Design the pinion with which a geared servo turns a truck's steered wheel.

- It meshes with a spur ring of module 3, 84 teeth, 20° pressure angle and 24 mm face width. The axes are 153 mm apart, within 0.08.
- Servo shaft: 20 mm, with a key 6 wide and 20 long whose top is 12.5 mm from the axis. A 25 mm shoulder stops the pinion above; a washer and M6 screw hold it from below.
- The ring needs 240 N m rated and 500 at peak, at up to 60° a second, in both directions.
- Steering must not feel loose, but the gears may never bind.
- Greased by hand, in floor dust. 200 a year.

Centres and ring settle the tooth count: 2 × 153 / 3 − 84 = 18. The pinion then sees 500 × 18 / 84 = 107 N m at peak, or 4 kN at its 27 mm pitch radius.

I match the ring's 24 mm face. Tooth bending is 4,000 / (24 × 3 × 0.31) = 179 MPa, comfortable for 42CrMo4. The pinion's teeth meet 4.7 times as often as the ring's, so they are induction hardened against wear.

The blank is turned, the teeth hobbed and the keyway broached. Teeth are cut 0.15 mm thin, so the pair keeps some play when the centres are 0.08 mm close. The keyway reaches 12.8 mm from the axis, 0.3 over the key, and leaves 10 mm of steel under the tooth roots. At peak the key's side carries 10.7 kN on 50 mm², 214 MPa. Both ends of the bore are chamfered 0.5 mm to start on the shaft.

The part in FreeCAD (millimetres):

```python
"""Steering pinion."""

import math
import FreeCAD as App
import Part
from FreeCAD import Vector

MODULE, PINION_TEETH, TOOTH_W, BACKLASH = 3, 18, 24, 0.15
SHAFT_D = 20


def sin(degrees):
    return math.sin(math.radians(degrees))


def cos(degrees):
    return math.cos(math.radians(degrees))


def teeth(count):
    """The outline of a spur gear with 20 degree involute teeth, one of them on +x; the root fillets that the hob leaves are not drawn"""
    pitch = MODULE * count / 2
    base, tip, root = pitch * cos(20), pitch + MODULE, pitch - 1.25 * MODULE

    def roll(r):
        angle = math.acos(min(base / r, 1))
        return math.degrees(math.tan(angle) - angle)

    def spot(r, centre, s):
        angle = centre + s * (90 / count - math.degrees(BACKLASH / 2 / pitch) + roll(pitch) - roll(r))
        return Vector(r * cos(angle), r * sin(angle), 0)

    low, edges = max(base, root), []
    for k in range(count):
        a, b = 360 * k / count, 360 * (k + 1) / count
        if low > root:
            edges.append(Part.LineSegment(spot(root, a, -1), spot(low, a, -1)).toShape())
        edges.append(Part.Arc(spot(low, a, -1), spot((low + tip) / 2, a, -1), spot(tip, a, -1)).toShape())
        edges.append(Part.Arc(spot(tip, a, -1), Vector(tip * cos(a), tip * sin(a), 0), spot(tip, a, 1)).toShape())
        edges.append(Part.Arc(spot(tip, a, 1), spot((low + tip) / 2, a, 1), spot(low, a, 1)).toShape())
        if low > root:
            edges.append(Part.LineSegment(spot(low, a, 1), spot(root, a, 1)).toShape())
        middle = (a + b) / 2
        edges.append(Part.Arc(spot(root, a, 1), Vector(root * cos(middle), root * sin(middle), 0), spot(root, b, -1)).toShape())
    return Part.Face(Part.Wire(edges))


KEY = (6, 12.8)  # DIN 6885 keyway in a 20 bore: width, and reach from the axis

pinion = teeth(PINION_TEETH).extrude(Vector(0, 0, TOOTH_W))
pinion = pinion.cut(Part.makeCylinder(SHAFT_D / 2, TOOTH_W))
pinion = pinion.cut(Part.makeCone(SHAFT_D / 2 + 0.5, SHAFT_D / 2, 0.5))
pinion = pinion.cut(Part.makeCone(SHAFT_D / 2, SHAFT_D / 2 + 0.5, 0.5, Vector(0, 0, TOOTH_W - 0.5)))
pinion = pinion.cut(Part.makeBox(KEY[1], KEY[0], TOOTH_W, Vector(0, -KEY[0] / 2, 0)))

result = pinion
Part.show(result)
```
